An outdoor vehicle carries its cameras and radios in a hollow frame: a low cross housing with a post at each end, each topped by a head. We need the frame's rear wall, 150 a year. Measure back from the front sheet's outer face, up from the frame's underside and out from the centreline. The rear face lies 92 mm back. The housing is 173 mm high. The posts are 120 mm wide, centred 540 mm out. The heads span 450 to 655 mm up and reach 231 mm back. The frame's front, side and top sheets are 3 mm thick and cover the rear wall's edges. Between housing and post, the frame's inner side slopes from 392 mm out at 173 mm up to 480 mm out at 292 mm up.

Equipment goes in from behind, under covers that come off often: a 140 x 68 mm switch lying in the housing, a 48 mm wide, 94 mm tall camera 326 mm up the right post, and a 64 x 96 mm upright radio in a head. A receiver sits on the left head's floor, with M4 screws 140 and 200 mm back. Rain and condensation must not collect.

The wall has to close a stepped box and still let equipment through, in a part that sees weather but little load. I cut it from 3 mm 5052-H32 and fold it. Six bends make the housing's back, a 45 degree heel, the floor, and the floor and back of both heads from one blank. That saves welded seams where water could enter.

The openings follow the equipment. The housing's is 730 x 76 mm, which leaves the switch 4 mm above and below. Each post's is 60 x 330 mm, with 6 mm on each side of the camera. Each head's is 72 x 140 mm, with 4 mm on each side of the radio. Their corners have 8 mm radii.

Threads cut in 3 mm sheet would wear out under covers that come off often. The rims therefore have thirty 6.4 mm holes for pressed-in M5 nuts. Two 4.5 mm holes take the receiver's screws, and a 6 mm hole under each post drains it.

The heads' level floors reach 139 mm behind the posts, so without a drain of their own water would stay in them when the vehicle stands nose up. Each head's floor therefore has a 6 mm hole 210 mm back and 45 mm outward of the post's middle, where the receiver doesn't cover it. The hole's edge stays 15 mm off the head's back, so that folding doesn't pull it oval.

CAD program (FreeCAD, mm):

```python
"""Portal back, drawn where it sits on the vehicle: X points back, Y to the right and Z up.
The front sheet's outer face is at x = 655, the frame's underside at z = 345 and the centreline at y = 0."""

import math
import FreeCAD as App
import Part
from FreeCAD import Vector

X = Vector(1, 0, 0)
Z = Vector(0, 0, 1)
BOTH = (-1, 1)
SHEET = 3
BEND_R = 4
CLEAR = {3: 3.4, 4: 4.5, 5: 5.5, 6: 6.6, 8: 9, 10: 11, 12: 13.5}
CLINCH = {5: (6.4, 8.7, 2), 6: (8.7, 11, 4), 8: (10.5, 12.7, 5.5)}  # hole, body, height
POST_FRONT, POST_BACK, HEAD_BACK = 655, 747, 886
POST_IN, POST_OUT = 480, 600
POST_Y = (POST_IN + POST_OUT) / 2
POST_BOTTOM, HEAD_FLOOR, POST_TOP = 345, 795, 1000
POST_HEEL = 42
FLARE_Z, CROSS_Y, CROSS_TOP = 637, 392, 518
PANEL_Z, HEAD_Z = 455, 900
HEAD_SCREWS = [(y, z) for y in (-44, 44) for z in (-88, 88)]
POST_SCREWS = [(584, 755), (584, 597), (584, 412), (496, 755), (474, 597), (412, 412)]
PANEL_SCREW_Y = (-380, -180, 20, 200, 380)
PANEL_SCREWS = [(y, PANEL_Z + z) for y in PANEL_SCREW_Y for z in (-48, 48)]
RECEIVER_X = 825
RECEIVER_SCREW = 30


def drill(d, way, points, depth=2 * SHEET):
    """Cutters for holes through the sheet at points, along way."""
    return [Part.makeCylinder(d / 2, 2 * depth, Vector(*p) - way * depth, way) for p in points]


def symmetric(half):
    return half + [(-a, b) for a, b in reversed(half)]


def rounded(points, radii):
    """A flat face with the given radius at each corner; 0 leaves the corner sharp."""
    ring = [Vector(*p) for p in points]
    starts, ends, arcs = [], [], []
    for i, (p, r) in enumerate(zip(ring, radii)):
        if not r:
            starts.append(p)
            ends.append(p)
            arcs.append(None)
            continue
        u = (ring[i - 1] - p).normalize()
        v = (ring[(i + 1) % len(ring)] - p).normalize()
        half = u.getAngle(v) / 2
        start, end = p + u * (r / math.tan(half)), p + v * (r / math.tan(half))
        middle = p + (u + v).normalize() * (r / math.sin(half) - r)
        starts.append(start)
        ends.append(end)
        arcs.append(Part.Arc(start, middle, end).toShape())
    edges = []
    for i, arc in enumerate(arcs):
        if arc:
            edges.append(arc)
        edges.append(Part.LineSegment(ends[i], starts[(i + 1) % len(ring)]).toShape())
    return Part.Face(Part.Wire(edges))


def opening(size, r, places, depth=2 * SHEET):
    """Cutters for rounded openings, size along Y and Z, centred on places."""
    cutters = []
    for x, y, z in places:
        w, h = size[0] / 2, size[1] / 2
        corners = at_x(x - depth, [(y - w, z - h), (y + w, z - h), (y + w, z + h), (y - w, z + h)])
        cutters.append(rounded(corners, [r] * 4).extrude(X * (2 * depth)))
    return cutters


def at_x(x, points):
    return [(x, y, z) for y, z in points]


def at_y(y, points):
    return [(x, y, z) for x, z in points]


def at_z(z, points):
    return [(x, y, z) for x, y in points]


FLARE = math.atan2(POST_IN - CROSS_Y, FLARE_Z - CROSS_TOP)
PORTAL_THROAT = [(POST_IN + SHEET, FLARE_Z - SHEET * math.tan(FLARE / 2)), (CROSS_Y + SHEET * math.tan(math.pi / 4 - FLARE / 2), CROSS_TOP - SHEET)]

PANEL_OPENING, POST_OPENING, POST_OPENING_Z, HEAD_OPENING = (730, 76), (60, 330), 600, (72, 140)


def receiver_screws():
    return [(RECEIVER_X + k * RECEIVER_SCREW, -POST_Y) for k in BOTH]


heel = [(POST_BACK, POST_BOTTOM + POST_HEEL), (POST_BACK - POST_HEEL, POST_BOTTOM), (POST_FRONT + SHEET, POST_BOTTOM)]
head = [(POST_BACK, HEAD_FLOOR), (HEAD_BACK, HEAD_FLOOR), (HEAD_BACK, POST_TOP - SHEET)]

# Section of the bent sheet: its outer side upwards, then its inner side back down
miter = SHEET * math.tan(math.pi / 8)
outer = heel[::-1] + head
inner = [
    (POST_FRONT + SHEET, POST_BOTTOM + SHEET),
    (POST_BACK - POST_HEEL - miter, POST_BOTTOM + SHEET),
    (POST_BACK - SHEET, POST_BOTTOM + POST_HEEL + miter),
    (POST_BACK - SHEET, HEAD_FLOOR + SHEET),
    (HEAD_BACK - SHEET, HEAD_FLOOR + SHEET),
    (HEAD_BACK - SHEET, POST_TOP - SHEET),
]
wide = BEND_R + SHEET
outer_radii = [0, wide, wide, BEND_R, wide, 0]
inner_radii = [0, BEND_R, BEND_R, wide, BEND_R, 0]
section = rounded(at_y(SHEET - POST_OUT, outer + inner[::-1]), outer_radii + inner_radii[::-1])
back = section.extrude(Vector(0, 2 * (POST_OUT - SHEET), 0))

# Throat between the posts, open at the top
throat = [Vector(*p) for p in at_x(POST_FRONT, symmetric([(POST_IN + SHEET, POST_TOP), *PORTAL_THROAT]))]
throat = Part.Face(Part.makePolygon(throat + throat[:1])).extrude(X * (HEAD_BACK - POST_FRONT + SHEET))
back = back.cut(throat)

cutters = opening(PANEL_OPENING, 8, [(POST_BACK, 0, PANEL_Z)])
cutters += opening(POST_OPENING, 8, [(POST_BACK, s * POST_Y, POST_OPENING_Z) for s in BOTH])
cutters += opening(HEAD_OPENING, 8, [(HEAD_BACK, s * POST_Y, HEAD_Z) for s in BOTH])
cutters += drill(CLINCH[5][0], X, at_x(POST_BACK, symmetric(POST_SCREWS) + PANEL_SCREWS))
cutters += drill(CLINCH[5][0], X, [(HEAD_BACK, s * POST_Y + y, HEAD_Z + z) for s in BOTH for y, z in HEAD_SCREWS])
cutters += drill(6, Z, [(POST_FRONT + 20, s * POST_Y, POST_BOTTOM) for s in BOTH])  # drains
cutters += drill(6, Z, [(HEAD_BACK - 21, s * (POST_Y + 45), HEAD_FLOOR) for s in BOTH])  # drains of the heads, beside the receiver
cutters += drill(CLEAR[4], Z, at_z(HEAD_FLOOR, receiver_screws()))

result = back.cut(cutters).removeSplitter()
Part.show(result)
```
